The servo of a UAV's flap pushes on a horn plate at the flap's outboard end. This piece closes the hollow flap there and takes the horn's torque into its two skins.

Requirements, from the hinge axis:

- The skins' inside is a round nose of 27.3 mm radius about the axis. Flat flanks follow, each converging at 9.1° to the chord, to a thin tail about 168 mm behind the axis.
- The chord droops 8.2° below the wing's datum.
- A 6 mm hinge rod passes through. The horn has its own bush on the rod, and this piece must not bear on it.
- The horn lies flat against the outboard face, with two M4 screws on the chord, 24 and 48 mm behind the axis. They can't be reached from inside.
- Torque: 46 Nm at the servo's peak, in mid-travel.
- 24 pieces a year.

The screws can only be turned from outside, so the threads have to be in this rib. That sets its thickness. If the peak torque of 46 Nm passes as a couple between two screws 24 mm apart, each carries 1.9 kN. In 6 mm of plate that is 80 MPa on the thread's wall, which aluminium 6061 stands; in the skins' own 1.5 mm plastic it would tear out.

A laser cuts the outline from sheet. The nose radius is 27.2 mm, which leaves 0.1 mm for glue, and the flanks follow the skins at 9.1° to a blunt tail 2 mm thick. The long glued edge spreads the torque along both skins.

The rod's hole is 7 mm, so the rod passes with 0.5 mm of room all round and the horn's bush alone locates this end of the flap.

CAD program (CadQuery, mm):

```python
"""Flap outer rib."""

import math
import cadquery as cq

BOND = 0.1
ROOT, TIP = (230, 498, 800, 0.18), (3200, 371, 472, 0.16)  # y, leading edge, chord, thickness
RIBS = {"hinge": (2160, 6)}  # inboard face, thickness
DROOP = 8.2
WEDGES = {"flap": 9.1}
SHELL_WALL = 1.5
HINGE_D = 6
RIB_T = 6
HORN_SCREWS = (-24, -48)
ARM_T = 8
ARM_FACE = -1 - ARM_T  # arm and horn end in this plane, measured from the servo's rib


def naca_half(u, thickness):
    return 5 * thickness * (0.2969 * math.sqrt(u) - 0.126 * u - 0.3516 * u ** 2 + 0.2843 * u ** 3 - 0.1015 * u ** 4)


def along_wing(y, root, tip):
    return root + (tip - root) * (y - ROOT[0]) / (TIP[0] - ROOT[0])


def nose_radius(y):
    """Of flap and aileron, about their hinge."""
    return along_wing(y, *(s[2] * naca_half(s[1] / s[2], s[3]) for s in (ROOT, TIP))) - 1


y = RIBS["hinge"][0] + ARM_FACE
radius = nose_radius(y) - SHELL_WALL - BOND
blunt = 1
a = math.radians(WEDGES["flap"])
x, z, tail = -radius * math.sin(a), radius * math.cos(a), (blunt * math.cos(a) - radius) / math.sin(a)

result = (
    cq.Workplane("XZ")
    .transformed(rotate=(0, 0, DROOP))
    .moveTo(x, z)
    .threePointArc((radius, 0), (x, -z))
    .lineTo(tail, -blunt)
    .lineTo(tail, blunt)
    .close()
    .pushPoints([(0, 0)])
    .circle((HINGE_D + 1) / 2)
    .pushPoints([(screw, 0) for screw in HORN_SCREWS])
    .circle(4 / 2)
    .extrude(RIB_T / 2, both=True)
)
```
